We need a propeller that turns anticlockwise seen from above, 9,000 a year, for a survey drone. It should lift 9.3 N at 9,000 rpm on no more than 0.16 N m.

The motor's seat is the datum: an 8 mm boss with two flats 6.5 mm apart, 4.3 mm high, then an M5 stud that ends 13 mm above the seat. A 10 mm washer, 1 mm thick, and a 6.2 mm lock nut go on top. The motor's rotating cap, 31 mm across, lies 0.7 mm below the seat. The next propeller, of the same diameter, turns on an axis 272 mm away. It is this one's mirror image, turns clockwise and has the same seat.

Crews change propellers in the field and break plenty, so it has to be cheap.

Lift wants a large disc, and the neighbour limits it: 254 mm leaves about 18 mm between the tips. At 9.3 N the ideal power of that disc is 81 W, against 0.16 N m x 942 rad/s = 151 W at the shaft, so an ordinary moulded blade can do it.

The pitch is about 114 mm from mid-blade outward: at 58 mm radius the section drops 7.3 mm over its 23.5 mm chord. Thickness falls from 3.6 mm at the root to 1.1 mm at the tip. The edges are 0.8 mm thick so that filled nylon fills them.

Over the motor's cap the blade is kept high, and its trailing edge drops well below the seat only beyond the cap's rim.

The hub is 14 mm across and 5 mm high, 0.7 mm more than the boss, so the nut clamps the hub and not the boss. Its bore repeats the flats with 0.2 mm play. Injection moulding in PA6-GF30 keeps a spare cheap.

An arrow on the upper face of both blades, at 30 mm radius, 8 mm long and 0.3 mm proud, points the way the propeller turns. Without it nothing marks the propeller's hand. The clockwise one fits the same seat, and a crew that mixes them up gets a rotor that pushes down and tips the craft over at take-off. With it the crew can check a spare against the next propeller, whose arrow must point the other way round. Letters would read backwards on the clockwise propeller, since that is this one's mirror image; a mirrored arrow is still right.

The part in CadQuery (millimetres):

```python
"""Anticlockwise propeller."""

import cadquery as cq

DRIVE_D = 8
DRIVE_FLATS = 6.5
BLADE = [(4, 9, 1.4, 0, 3.6), (16, 10, 2.7, 2.6, 3.3), (30, 14.5, 3.4, 5.8, 3), (44, 21, 3.7, 8.2, 2.4), (58, 23.5, 3.4, 7.3, 2), (72, 22, 2.8, 5.5, 1.8),
         (86, 19.5, 2.3, 4.1, 1.6), (100, 16.5, 1.9, 3, 1.5), (114, 12.5, 1.6, 2, 1.3), (127, 6.5, 1.3, 0.9, 1.1)]
BLADE_LAND = 0.8  # the edges' thickness
PROP_HUB_D, PROP_HUB_H = 14, 5
ARROW_R, ARROW_H = 30, 0.3  # where the arrow lies on the blade, and how far it stands proud


def drive_section(play=0):
    """The 8 mm propeller seat with its two flats."""
    return cq.Sketch().circle((DRIVE_D + play) / 2).rect(2 * DRIVE_D, DRIVE_FLATS + play, mode="i").clean()


def blade_edges(station):
    """Leading and trailing edge of a blade section, as y and z."""
    _, width, high, drop, _ = station
    return cq.Vector(0.45 * width, high), cq.Vector(-0.55 * width, high - drop)


def turn_arrow(blade):
    """Points the way the blade moves; its top follows the blade's upper face."""
    points = [(ARROW_R + x, y) for x, y in ((0, 3.5), (-2.5, 0), (-0.8, 0), (-0.8, -4.5), (0.8, -4.5), (0.8, 0), (2.5, 0))]
    return (
        cq.Workplane("XY")
        .polyline(points).close()
        .extrude(PROP_HUB_H, both=True)
        .intersect(blade.translate((0, 0, ARROW_H)))
    )


aerofoil = [(0, 0), (0.08, 0.58), (0.3, 1), (0.55, 0.84), (0.8, 0.44), (1, 0)]  # share of the chord, share of the thickness
sections = []
for station in BLADE:
    nose, tail = blade_edges(station)
    back, face = [[nose + (tail - nose) * u + cq.Vector(0, side * (BLADE_LAND / 2 + share * v * (station[4] - BLADE_LAND))) for u, v in aerofoil]
                  for side, share in ((1, 0.85), (-1, 0.15))]
    section = (
        cq.Workplane("YZ", origin=(station[0], 0, 0))
        .spline(back)
        .lineTo(face[-1].x, face[-1].y)
        .spline(face[-2::-1], includeCurrent=True)
        .close()
    )
    sections.append(section.val())
blade = cq.Workplane(obj=cq.Solid.makeLoft(sections))
arrow = turn_arrow(blade)

propeller = (
    cq.Workplane("XZ")
    .polyline([(0, 0), (PROP_HUB_D / 2 - 0.1, 0), (PROP_HUB_D / 2, 0.8), (PROP_HUB_D / 2, 2.8), (PROP_HUB_D / 2 - 0.1, PROP_HUB_H), (0, PROP_HUB_H)])
    .close()
    .revolve(360, (0, 0, 0), (0, 1, 0))
)
for angle in (0, 180):
    propeller = propeller.union(blade.rotate((0, 0, 0), (0, 0, 1), angle))
for angle in (0, 180):
    propeller = propeller.union(arrow.rotate((0, 0, 0), (0, 0, 1), angle))
seat = cq.Workplane("XY").placeSketch(drive_section(0.2)).extrude(PROP_HUB_H, taper=0.6)
propeller = propeller.cut(seat)

result = propeller
```
